The waist of our toy robot needs the rear half of a belt, to hide the torso's lower edge above the swinging legs.

Take the torso's underside as height zero, with the middle plane and the side-to-side joint plane as the other datums. The torso's rear half is 64 mm wide and 30 deep at zero, 65.2 and 30.4 at 6.5 up, and 71 and 31.4 at 13.5 up. Two 3.1 mm holes pass its 1.8 mm wall, 8 mm each side and 4.5 up.

The front belt ends on the joint plane. It is 86 mm wide outside up to 8 mm high and 82 at 10.5, with a 0.8 mm line round it, 6.3 to 7.1 up. The legs' tops sweep to 0.9 mm below zero. A switch panel starts 10.9 mm up at the back.

Expect 0.9 m falls and tugging fingers. Yearly need: 100,000.

The height is set by moving legs below and the switch panel above. The belt runs from 0.4 to 10.5 mm, so the legs pass with about 1.3 mm to spare.

I make it a U-shaped band in ABS, 1.8 mm thick, moulded and sprayed red. It draws straight backward, so both arms of the U open with the tool. At the joint plane it has the front belt's section, and the 0.4 mm deep line carries on round.

The torso is much narrower than the belt at the sides. A top web therefore reaches inward and is cut to the torso's own curve with 0.2 mm of gap. It closes the view from above and stiffens the band.

Two tapered pegs, about 3 mm thick, project 3.6 mm from the inner face into the torso's holes. They set the height while the bond hardens.

CAD program (build123d, mm):

```python
"""Belt back. The torso's underside, the brief's height zero, lies at z = 162.5 here; the middle plane is x = 0, the joint plane y = 0, and +y points backward."""

import math
from bisect import bisect_left
from functools import cache
from itertools import accumulate
from build123d import *

WALL = 1.8
LEAN = math.tan(math.radians(2))  # draft of the shells' sides
RIB_DRAFT = 0.6
LINE_DEEP = 0.4
X, Y, Z = Vector(1, 0, 0), Vector(0, 1, 0), Vector(0, 0, 1)
CUT = Mode.SUBTRACT


def both(points):
    """An outline that is symmetric about u = 0, from its right side going up."""
    return [*points, *((-p[0], *p[1:]) for p in points[::-1] if p[0])]


def normals(points):
    """The inward normal of each side of an outline."""
    sides = sides_of(points)
    way = math.copysign(1, sum(a[0] * b[1] - a[1] * b[0] for a, b in sides))
    return [Vector(a[1] - b[1], b[0] - a[0]).normalized() * way for a, b in sides]


def inset(points, by):
    """An outline (u, v, corner) with each side moved inward, by one amount or by its own."""
    inward, out = normals(points), []
    by = by if isinstance(by, list) else [by] * len(points)
    for k, p in enumerate(points):
        m, n, a, b = inward[k - 1], inward[k], by[k - 1], by[k]
        det = m.X * n.Y - m.Y * n.X
        move = Vector(a * n.Y - b * m.Y, b * m.X - a * n.X) / det
        hollow = (Vector(*points[k - 1][:2]) - Vector(*p[:2])).dot(n) < 0
        r = p[2] if len(p) > 2 else 0
        out.append((p[0] + move.X, p[1] + move.Y, r and max(r + min(a, b) * (1 if hollow else -1), 0.5)))
    return out


def outline(points, place, arcs=True):
    """A closed wire through (u, v, corner). The corner is an arc of that radius, or a blend that reaches so far along each side."""
    spots, size = [place(*p[:2]) for p in points], [p[2] if len(p) > 2 else 0 for p in points]
    bends, edges = [], []
    for k, c in enumerate(spots):
        near = [(spots[j] - c, 0.47 if size[j] else 0.9) for j in (k - 1, (k + 1) % len(spots))]
        angle = math.radians(near[0][0].get_angle(near[1][0]))
        if arcs:
            reach = min(size[k] / math.tan(angle / 2), *(d.length * share for d, share in near))
            a, b = (c + d.normalized() * reach for d, _ in near)
            crown = c + ((a + b) / 2 - c) / (1 + math.sin(angle / 2))
            bends.append((a, b, size[k] and Edge.make_three_point_arc(a, crown, b)))
        else:
            a, b = (c + d.normalized() * min(size[k], d.length * share) for d, share in near)
            bends.append((a, b, size[k] and Edge.make_bezier(a, a + (c - a) * 0.57, b + (c - b) * 0.57, b)))
    for (_, b, bend), (a, _, _) in zip(bends, [*bends[1:], bends[0]]):
        edges += [bend, Edge.make_line(b, a)] if bend else [Edge.make_line(b, a)]
    return Wire(edges)


def frame(axis):
    """Directions of u and v in the plane across an axis: (y, z), (x, z) or (x, y)."""
    return (Y, Z) if axis.X else (X, Z) if axis.Y else (X, Y)


def prism(axis, points, start, end, draft=0, edge=0):
    """An outline drawn along X, Y or Z from start to end, tapering by the draft, with a round edge at the end."""
    (u, v), way = frame(axis), axis * math.copysign(1, end - start)
    near = outline(points, lambda a, b: u * a + v * b + axis * start)
    if draft:
        far = inset(points, abs(end - start) * math.tan(math.radians(draft)))
        solid = Solid.make_loft([near, outline(far, lambda a, b: u * a + v * b + axis * end)], ruled=True)
    else:
        solid = Solid.extrude(Face(near), axis * (end - start))
    return solid.fillet(edge, solid.faces().sort_by(Axis((0, 0, 0), way))[-1].edges()) if edge else solid


def rect(u0, u1, v0, v1, r=0):
    return [(u0, v0, r), (u1, v0, r), (u1, v1, r), (u0, v1, r)]


def block(x0, x1, y0, y1, z0, z1):
    (x0, x1), (y0, y1), (z0, z1) = sorted((x0, x1)), sorted((y0, y1)), sorted((z0, z1))
    return Solid.make_box(x1 - x0, y1 - y0, z1 - z0, Plane((x0, y0, z0)))


def turned(axis, at, profile):
    """A body of revolution about the line along X, Y or Z through at; the profile is (radius, place along the axis, corner)."""
    u, v = frame(axis)
    centre, side = u * at[0] + v * at[1], (u * 0.6 + v * 0.8)
    face = Face(outline(profile, lambda r, h: centre + side * r + axis * h))
    return Solid.revolve(face, 360, Axis(centre, axis))


def rod(axis, at, d, start, end, draft=0):
    """A round bar or hole along X, Y or Z: d across at its start, growing by the draft."""
    grow = abs(end - start) * math.tan(math.radians(draft))
    return turned(axis, at, [(0, start), (d / 2, start), (d / 2 + grow, end), (0, end)])


def flowing(rows, steps=160):
    """Closely spaced rows of numbers on curves that pass through the given rows and never overshoot them."""
    gaps = [math.hypot(b[0] - a[0], max(abs(q - p) for k, (p, q) in enumerate(zip(a, b)) if k % 3)) for a, b in zip(rows, rows[1:])]
    rates = [[(q - p) / h for p, q in zip(a, b)] for a, b, h in zip(rows, rows[1:], gaps)]
    slopes = [rates[0], *([2 * p * q / (p + q) if p * q > 0 else 0 for p, q in zip(a, b)] for a, b in zip(rates, rates[1:])), rates[-1]]
    out = []
    for i in range(steps + 1):
        s, k = i * sum(gaps) / steps, 0
        while k < len(gaps) - 1 and s > gaps[k]:
            s, k = s - gaps[k], k + 1
        t, h = s / gaps[k], gaps[k]
        out.append([(1 + 2 * t) * (1 - t) ** 2 * a + t * (1 - t) ** 2 * h * p + t * t * (3 - 2 * t) * b + t * t * (t - 1) * h * q
                    for a, b, p, q in zip(rows[k], rows[k + 1], slopes[k], slopes[k + 1])])
    return out


def sides_of(points):
    return list(zip(points, [*points[1:], points[0]]))


def eroded(fine, wall, shut, half):
    """The rows that lie a wall's thickness inside closely spaced rows, as far as there is room."""
    middles = [[((a[0] + b[0]) / 2, (a[1] + b[1]) / 2) for a, b in sides_of(points)] for _, points in fine]
    pick, sign, out = max if wall > 0 else min, math.copysign(1, wall), []
    for (at, points), own in zip(fine, middles):
        if fine[0][0] + wall * shut[0] - 1e-6 <= at <= fine[-1][0] - wall * shut[1] + 1e-6:
            near = [(sign * math.sqrt(wall ** 2 - (a - at) ** 2), m) for (a, _), m in zip(fine, middles) if abs(a - at) < abs(wall)]
            inward = [tuple(n) for n in normals(points)]
            by = [pick(depth + (m[e][0] - own[e][0]) * n[0] + (m[e][1] - own[e][1]) * n[1] for depth, m in near) for e, n in enumerate(inward)]
            inner = inset(points, [*by[:-1], -1] if half else by)
            if wall < 0 or all((b[0] - a[0]) * (q[0] - p[0]) + (b[1] - a[1]) * (q[1] - p[1]) > 0.45 * math.dist(p[:2], q[:2]) ** 2 for (a, b), (p, q) in zip(sides_of(inner), sides_of(points))):
                out.append((at, inner))
    if not shut[0] or wall < 0:
        out[0] = (out[0][0] - (abs(wall) if shut[0] else 1), out[0][1])
    if not shut[1] or wall < 0:
        out[-1] = (out[-1][0] + (abs(wall) if shut[1] else 1), out[-1][1])
    return out


def skin(rows, u, v, h, wall=0, shut=(True, True), half=True, tilt=1.2, count=16):
    """A smooth solid along h through rows (place, outline in u and v); with a wall, the room inside it, which runs past an open end.
    A half stands on its parting plane v = 0, and its end faces lean by the tilt; its room reaches 1 past that plane."""
    fine = [(r[0], list(zip(r[1::3], r[2::3], r[3::3]))) for r in flowing([[at, *(n for p in points for n in p)] for at, points in rows])]
    fine = eroded(fine, wall, shut, half) if wall else fine
    run = [0, *accumulate(math.hypot(b - a, max(math.dist(p[:2], q[:2]) for p, q in zip(ps, qs))) for (a, ps), (b, qs) in zip(fine, fine[1:]))]
    count, wires = 2 if len(rows) == 2 else count, []
    for k in range(count):
        share = (1 - math.cos(math.pi * k / (count - 1))) / 2  # sections crowd toward the ends, which keeps the loft fair
        j = max(bisect_left(run, run[-1] * share - 1e-6), 1)
        t, (a, ps), (b, qs) = (run[-1] * share - run[j - 1]) / (run[j] - run[j - 1]), fine[j - 1], fine[j]
        points = [[m + t * (n - m) for m, n in zip(p, q)] for p, q in zip(ps, qs)]
        slope = half * math.tan(math.radians(tilt)) * (1 - 2 * share)
        wires.append(outline(points, lambda across, deep: u * across + v * deep + h * (a + t * (b - a) + slope * deep), arcs=False))
    return Solid.make_loft(wires, ruled=count == 2)


def arch(u0, u1, high, r0, r1=None):
    """Half a section: from u0 to u1 on the parting plane, so high, with its two corners blended."""
    return [(u1, 0, 0), (u1 - LEAN * high, high, r1 or r0), (u0 + LEAN * high, high, r0), (u0, 0, 0)]


def prow(wide, side, flat, deep, r_side, r_flat):
    """Half a section with a flat nose and two swept flanks."""
    return both([(wide, 0, 0), (wide - LEAN * side, side, r_side), (flat, deep, r_flat)])


TORSO = [(162.5, 32, (9, 16, 24), (18, 22, 30)), (169, 32.6, (10, 16, 24.5), (18, 22, 30.4)), (176, 35.5, (15, 18, 35.5), (18, 24, 31.4)),
         (183, 41, (20, 21, 44), (19, 27, 36)), (191, 46, (23, 23, 47.5), (20, 31, 42)), (202, 51, (22, 24, 48), (21, 33, 43)),
         (222, 54, (21, 24, 48), (22, 34, 43)), (232, 54, (20, 33, 40), (22, 34, 43)), (241, 52, (15, 41, 30), (21, 34, 43)),
         (248, 49, (10, 38, 21), (18, 33, 42)), (252, 44.5, (7, 33, 15), (14, 29, 37))]


@cache
def torso_skin(side, wall=0):
    rows = [(z, prow(wide, *sides[side > 0], 9 if side < 0 else 8, 4 if side < 0 else 5)) for z, wide, *sides in TORSO]
    return skin(rows, X, Y * side, Z, wall, count=30)


BELT = [(141, 39, 23.3, 32.5), (160, 43, 26.3, 34), (170.5, 43, 27, 34), (173, 41, 25.5, 33)]  # z, half width, front, back


@cache
def belt_form(side, wall=0):
    rows = [(z, arch(-wide, wide, deep[side > 0], 30 if side < 0 else 25)) for z, wide, *deep in BELT]
    return skin(rows, X, Y * side, Z, wall, shut=(False, True), count=20)


BELT_LOW, BELT_LINE = 162.9, (168.8, 169.6)
BACK_PEGS = [(-8, 167), (8, 167)]

with BuildPart() as belt:
    add(belt_form(1))
    add(belt_form(1, WALL), mode=CUT)
    add(prism(Y, rect(-50, 50, BELT_LOW, 180), -2, 40, RIB_DRAFT), mode=Mode.INTERSECT)
    add([torso_skin(1, -0.2), block(-45, 45, -0.5, 40, *BELT_LINE) - belt_form(1, LINE_DEEP)], mode=CUT)
    add([rod(Y, at, 3.05, 33, 28.6, -1) for at in BACK_PEGS])

result = belt.part
```
